An engine-bay relay needs one piece that closes its moulded housing and hangs it from a flat panel by two M6 or 1/4 in screws at 54 to 58 mm centres. Taking the closed face as z = 0, the housing's flange is 59 × 37 mm, with four notches 5.7 mm wide at x = ±19.6 mm whose side walls stand at y = ±18 mm and whose undersides lie at z = −3.7 mm; inboard of each notch a land reaches z = 0, and the rest of the flange's face lies at z = −1 mm under a 1.5 mm foam gasket, which must be squeezed to 1 mm to keep the spray out; a 27.6 × 23 mm wave washer must be held down at z = 1.2 mm with 40 N, and a 9.2 mm plunger on the axis rises to z = 3.5 mm. Cables may pull 100 N sideways 44 mm below the face, amid spray and vibration, and 200,000 are needed a year.

Closing, clamping and mounting can all come from one sheet at this volume: 1.5 mm DC01 steel, blanked, formed and zinc plated. The screw slots are pierced after the ears are formed.

- **Middle:** a ring step raised 1.2 mm bears on the wave washer. Inside it a sloping dome rises to 4.8 mm underneath, 1.3 mm clear of the plunger.
- **Ears:** they rise 5 mm, so their top faces stand 0.2 mm above the dome and they alone touch the panel. They are 28.6 mm wide at the foot, where the cable's pull bends them, and narrow to an 8.3 mm radius round the screw.
- **Slots:** 7.5 × 10.6 mm along the line of the screws covers the range of centres.
- **Tabs:** four, 5.4 mm wide, hang straight until the cover is on, then are crimped under the flange. Relief slots 2.6 mm wide part them from the ears, so each bends alone. Crimped, they hold the plate down on the lands, which leaves the gasket its 1 mm. Between ring step and ears the flat that presses on it narrows to 0.2 mm, but the bends beside it squeeze the foam too.

The model, in FreeCAD:

```python
"""Cover bracket. The plate's underside lies on z = 0. The ring step bears on the wave washer."""

import FreeCAD as App
import Part
from FreeCAD import Vector
from math import acos, atan2, copysign, cos, hypot, radians, sin, tan

SHEET, COVER_TOP = 1.5, 53
COVER_L, COVER_W, COVER_R = 58, 35.6, 3.5
RING_H, RING_TOP_R, RING_FOOT_R = 1.2, 14.7, 16.1
DOME_H, DOME_TOP_R, DOME_FOOT_R, DOME_ROUND = 4.8, 6.7, 9.3, 2.6
EAR_H, EAR_W, EAR_R, EAR_FOOT_Y, EAR_KNEE_Y = 5, 28.6, 8.3, 18.6, 19.1
SLOT_Y, SLOT_L, SLOT_W = 27.2, 10.6, 7.5
TAB_X, TAB_Y, TAB_W, TAB_TIP_Y, TAB_R = 19.6, 18, 5.4, 16.5, 0.75
TAB_PLAY = 0.15  # of the open tabs in the flange's notches, each way
RELIEF_Y, RELIEF_END = 16.9, 16.6
COVER_UNDER = COVER_TOP - SHEET
BEND_R = 1.8  # on the sheet's middle line
CRIMP_Z = 47.8


def sheet_section(points, radii):
    """The section of the cover's sheet about a middle line with rounded bends."""
    points = [Vector(0, y, z) for y, z in points]
    ways = [(b - a).normalize() for a, b in zip(points, points[1:])]
    normals = [Vector(0, -d.z, d.y) for d in ways]

    # points of the middle line with their normals, three to a bend
    line = [(points[0], normals[0])]
    for i, (corner, radius) in enumerate(zip(points[1:-1], radii)):
        turn = atan2(ways[i].cross(ways[i + 1]).x, ways[i].dot(ways[i + 1]))
        r = copysign(radius, turn)
        reach = r * tan(turn / 2)
        # the reach is positive whichever way the sheet bends
        start, end = corner - ways[i] * reach, corner + ways[i + 1] * reach
        normal = (normals[i] + normals[i + 1]).normalize()
        middle = start + normals[i] * r - normal * r
        line += [(start, normals[i]), (middle, normal), (end, normals[i + 1])]
    line.append((points[-1], normals[-1]))

    upper = [p + n * (SHEET / 2) for p, n in line]
    lower = [p - n * (SHEET / 2) for p, n in line]
    edges = []
    for side, other in ((upper, lower), (lower[::-1], upper[::-1])):
        for i in range(1, len(side) - 1, 3):
            edges.append(Part.LineSegment(side[i - 1], side[i]).toShape())
            edges.append(Part.Arc(side[i], side[i + 1], side[i + 2]).toShape())
        edges.append(Part.LineSegment(side[-2], side[-1]).toShape())
        edges.append(Part.LineSegment(side[-1], other[-1]).toShape())
    return Part.Face(Part.Wire(edges))


def dish(reach):
    """The cover's plate with ring step and dome, as a disc. Its underside lies on z = 0."""
    mid = SHEET / 2
    line = [(0, mid + DOME_H), (DOME_TOP_R, mid + DOME_H), (DOME_FOOT_R, mid + RING_H), (RING_TOP_R, mid + RING_H), (RING_FOOT_R, mid), (reach, mid)]
    section = sheet_section(line, [DOME_ROUND, BEND_R, BEND_R, BEND_R])
    return section.revolve(Vector(0, 0, 0), Vector(0, 0, 1), 360)


def ear_line(reach):
    return [(RELIEF_Y, SHEET / 2), (EAR_FOOT_Y, SHEET / 2), (EAR_KNEE_Y, SHEET / 2 + EAR_H), (reach, SHEET / 2 + EAR_H)]


def tab_line(crimped):
    """A tab hangs straight until it is crimped under the flange."""
    play = 0 if crimped else TAB_PLAY
    side, under, bend = TAB_Y + SHEET / 2 + 0.04 + play, CRIMP_Z - COVER_UNDER - SHEET / 2, TAB_R + SHEET / 2
    hook = side - 2 * play - TAB_TIP_Y - (2 - radians(90)) * bend
    end = [(side, under), (TAB_TIP_Y, under)] if crimped else [(side, under - hook)]
    return [(RELIEF_Y, SHEET / 2), (side, SHEET / 2), *end]


def slot(x, y, length, width, height):
    """An upright slot about (x, y), its length along y."""
    r, half = width / 2, (length - width) / 2
    a, b = Vector(x + r, y - half, 0), Vector(x + r, y + half, 0)
    c, d = Vector(x - r, y + half, 0), Vector(x - r, y - half, 0)
    wire = Part.Wire([
        Part.LineSegment(a, b).toShape(),
        Part.Arc(b, Vector(x, y + half + r, 0), c).toShape(),
        Part.LineSegment(c, d).toShape(),
        Part.Arc(d, Vector(x, y - half - r, 0), a).toShape(),
    ])
    return Part.Face(wire).extrude(Vector(0, 0, height))


crimped = True

relief = TAB_X - TAB_W / 2 - EAR_W / 2

# the ear's flanks run from its shoulders tangent to the round end
shoulder_y = EAR_KNEE_Y + 1
dx, dy = EAR_W / 2, shoulder_y - SLOT_Y
angle = atan2(dy, dx) + acos(EAR_R / hypot(dx, dy))
flank_x, flank_y = EAR_R * cos(angle), SLOT_Y + EAR_R * sin(angle)
flank_right, flank_left = Vector(flank_x, flank_y, 0), Vector(-flank_x, flank_y, 0)
sides = Part.makePolygon([
    flank_left,
    Vector(-EAR_W / 2, shoulder_y, 0),
    Vector(-EAR_W / 2, 0, 0),
    Vector(EAR_W / 2, 0, 0),
    Vector(EAR_W / 2, shoulder_y, 0),
    flank_right,
])
round_end = Part.Arc(flank_right, Vector(0, SLOT_Y + EAR_R, 0), flank_left).toShape()
ear_outline = Part.Face(Part.Wire(sides.Edges + [round_end])).extrude(Vector(0, 0, 2 * EAR_H))
ear_slot = slot(0, SLOT_Y, SLOT_L, SLOT_W, 2 * EAR_H)
ear = sheet_section(ear_line(SLOT_Y + 2 * EAR_R), [BEND_R, BEND_R])
ear = ear.translated(Vector(-EAR_W, 0, 0)).extrude(Vector(2 * EAR_W, 0, 0))
ear = ear.common(ear_outline).cut(ear_slot)

tab = sheet_section(tab_line(crimped), [TAB_R + SHEET / 2] * 2)
tab = tab.translated(Vector(-TAB_W / 2, 0, 0)).extrude(Vector(TAB_W, 0, 0))

plate = Part.makeBox(COVER_L, COVER_W, 2 * DOME_H, Vector(-COVER_L / 2, -COVER_W / 2, 0))
upright = [e for e in plate.Edges if abs(e.Vertexes[0].Z - e.Vertexes[1].Z) > DOME_H]
plate = plate.makeFillet(COVER_R, upright)
ear_gaps = [
    Part.makeBox(EAR_W, 4, 2 * DOME_H, Vector(-EAR_W / 2, y, 0))
    for y in (-RELIEF_Y - 4, RELIEF_Y)
]
tab_gaps = [
    Part.makeBox(TAB_W, 4, 2 * DOME_H, Vector(x - TAB_W / 2, y, 0))
    for x in (-TAB_X, TAB_X)
    for y in (-RELIEF_Y - 4, RELIEF_Y)
]
relief_x = (EAR_W + relief) / 2
reliefs = [
    slot(x, y, 4, relief, 2 * DOME_H)
    for x in (-relief_x, relief_x)
    for y in (-RELIEF_END - 2, RELIEF_END + 2)
]
cover = dish(COVER_L).common(plate).cut(ear_gaps).cut(tab_gaps).cut(reliefs)
for turn in (0, 180):
    for part in (ear, tab.translated(Vector(-TAB_X, 0, 0)), tab.translated(Vector(TAB_X, 0, 0))):
        cover = cover.fuse(part.rotated(Vector(0, 0, 0), Vector(0, 0, 1), turn))

result = cover.removeSplitter()
Part.show(result)
```
